Operators set the roller pressure of a cable stripper by hand, with four upright M12 screws. Each needs a handle that stays on for good and turns without tools.

Measured down from its top end, the screw is 13 mm round, with two flats 8 mm apart from 4 to 16 mm. Below that it is round again. On two of the screws a wing nut, 48 mm across, can climb to 30 mm below the end. The next handle turns on an axis 95 mm away, and the two must pass each other in any position.

The hardest turn is against 1,015 N of spring: 0.2 x 0.012 m x 1,015 N = 2.4 N m. Hands may be gloved and oily, and the shed is unheated. We use 2,000 a year.

A T-bar gives two fingers a good lever. At 80 mm long it needs 2.4 / 0.08 = 30 N at each end, and two neighbours still pass with 15 mm between their tips. The bar is 19 mm thick in the middle and 13.5 mm at the ends.

I mould it straight onto the screw, as 2,000 a year can carry a mould. Bakelite fills the space beside the two flats, so the grip can neither turn nor pull off, and no pin or glue is needed. It covers the screw's end by 5.5 mm. The material is compression moulded, stiff, and not softened by oil.

A hub of 25 mm reaches 25 mm below the bar's axis and stops 0.5 mm above the highest wing nut. Two pockets, 22 x 6 mm, are cored from below, as thinner walls cure more evenly than solid arms. The hub has 1 degree of draft and the pockets 2.

The hub is this thick because bakelite shrinks onto the steel as it cools. It needs about 5.5 mm round a screw of this size, or it is likely to crack. A hub of 18 mm would leave 2.5 mm round the 13 mm screw, and 2.1 mm at its foot; the bar alone has 3 mm at its sides. The hub of 25 mm leaves 6 mm at the bar's axis and 5.6 mm at its foot. It runs on up through the bar to 10 mm above the axis, 0.5 mm past the bar's top, so that the screw's end is as well covered. The pockets start 13.5 mm from the screw's axis, clear of the hub.

The part in build123d (millimetres):

```python
"""Grip. Moulded over the screw; the mould parts on z = 0, the bar's axis, 4.5 mm below the screw's top end."""

import math
from build123d import *

THIN_SHEET = 1.5
PITCHES = {4: 0.7, 5: 0.8, 6: 1, 8: 1.25, 10: 1.5, 12: 1.75, 16: 2}
SMALL_CHAMFER = 0.5
EAR_TOP = 770
POST_L = 46
BAR_T = 12
BAR_Z = EAR_TOP + POST_L
BAR_TOP = BAR_Z + BAR_T
SPRING_L = 70
SPRING_Z = 738
SEAT_T = 4.5
SEAT_SOCKET = 6
SEAT_Z = SPRING_Z + SPRING_L
SCREW_D, SCREW_PITCH, SCREW_CHAMFER, DOG_D, DOG_L = 12, PITCHES[12], 1.2, 8, 7
SCREW_Z = SEAT_Z + SEAT_T - SEAT_SOCKET
TURNS_DOWN, SHANK_D = 4, 13  # the shank stops the handle while the spring can still give as thick cable lifts the roller
SCREW_RELIEF_D = 9.4
SCREW_RELIEF_W = 4
TANG_Z, TANG_L, TANG_FLATS, TANG_FLAT_L = 68, 16, 8, 12  # the end inside the grip
GRIP_Z, GRIP_L, GRIP_D, GRIP_END_D = 886, 80, 19, 13.5
GRIP_HUB_D, GRIP_HUB_L, GRIP_HUB_TOP = 25, 25, 10  # at least 5.5 of bakelite round the screw and over its end, or it may crack as it shrinks
GRIP_DRAFT, GRIP_POCKET_X, GRIP_POCKET, GRIP_POCKET_TOP = 1, 24.5, (22, 6), 3
RELIEF_R = 1
UP = (Align.CENTER, Align.CENTER, Align.MIN)
SIDES = (-1, 1)


def shank_start(locked):
    """Where the thread ends. A locked screw has the cover and a wing nut under its shank."""
    return BAR_TOP + (THIN_SHEET + WING_DEEP if locked else 0) + TURNS_DOWN * SCREW_PITCH - SCREW_Z


def pressure_screw(shank):
    with BuildPart() as screw:
        with BuildSketch(Plane.XZ):
            add(step(DOG_D, 0, shank, SMALL_CHAMFER))
            add(step(SCREW_D, DOG_L, shank, SCREW_CHAMFER))
            with Locations((SCREW_RELIEF_D / 2, shank)):
                RectangleRounded(SCREW_D, SCREW_RELIEF_W, RELIEF_R, align=(Align.MIN, Align.MAX), mode=Mode.SUBTRACT)
            add(step(SHANK_D, shank, TANG_Z + TANG_L))
        revolve(axis=Axis.Z)
        chamfer(screw.edges().sort_by(Axis.Z)[-1], SCREW_CHAMFER)
        with Locations(*[(0, s * (TANG_FLATS + SHANK_D) / 2, TANG_Z) for s in SIDES]):
            Box(SHANK_D, SHANK_D, TANG_FLAT_L, align=UP, mode=Mode.SUBTRACT)  # two flats key the grip
    return screw.part


def make_pressure_screw():
    return pressure_screw(shank_start(True))


def step(d, near, far, edge=0):
    """Half section of one diameter of a shaft, with chamfered edges."""
    with BuildSketch(mode=Mode.PRIVATE) as half:
        with Locations((0, near)):
            Rectangle(d / 2, far - near, align=Align.MIN)
        if edge:
            chamfer(half.vertices().group_by(Axis.X)[-1], edge)
    return half.sketch


WING_DEEP = 8.5  # boss height, which is threaded

end, crown = GRIP_L / 2, GRIP_END_D / 2 * math.tan(math.radians(3 * GRIP_DRAFT))
with BuildPart() as grip:
    with BuildSketch() as half:
        with BuildLine():
            ThreePointArc((crown - end, GRIP_END_D / 2), (0, GRIP_D / 2), (end - crown, GRIP_END_D / 2))
            Polyline((end - crown, GRIP_END_D / 2), (end, 0), (-end, 0), (crown - end, GRIP_END_D / 2))
        make_face()
        fillet(half.vertices().group_by(Axis.Y)[-1], 2)
    revolve(axis=Axis.X)
    with BuildSketch(Plane.XZ) as hub:  # it narrows both ways from the parting line
        r, slope = GRIP_HUB_D / 2, math.tan(math.radians(GRIP_DRAFT))
        Polygon((0, -GRIP_HUB_L), (r - GRIP_HUB_L * slope, -GRIP_HUB_L), (r, 0), (r - GRIP_HUB_TOP * slope, GRIP_HUB_TOP), (0, GRIP_HUB_TOP), align=None)
        fillet(hub.vertices().group_by(Axis.Y)[-1].sort_by(Axis.X)[-1], 2)
    revolve(axis=Axis.Z)
    fillet(grip.edges().sort_by(Axis.Z)[0], SMALL_CHAMFER)
    with BuildSketch(Plane.XY.offset(GRIP_POCKET_TOP)):  # cored from below for even walls
        with GridLocations(2 * GRIP_POCKET_X, 0, 2, 1):
            SlotOverall(*GRIP_POCKET)
    extrude(amount=-GRIP_D, taper=-2 * GRIP_DRAFT, mode=Mode.SUBTRACT)
    fillet(grip.faces().filter_by(Plane.XY).group_by(Axis.Z)[-2].edges(), 2)  # the pockets' ends, next below the hub's top
    with Locations((0, 0, SCREW_Z - GRIP_Z)):
        add(make_pressure_screw(), mode=Mode.SUBTRACT)

result = grip.part
```
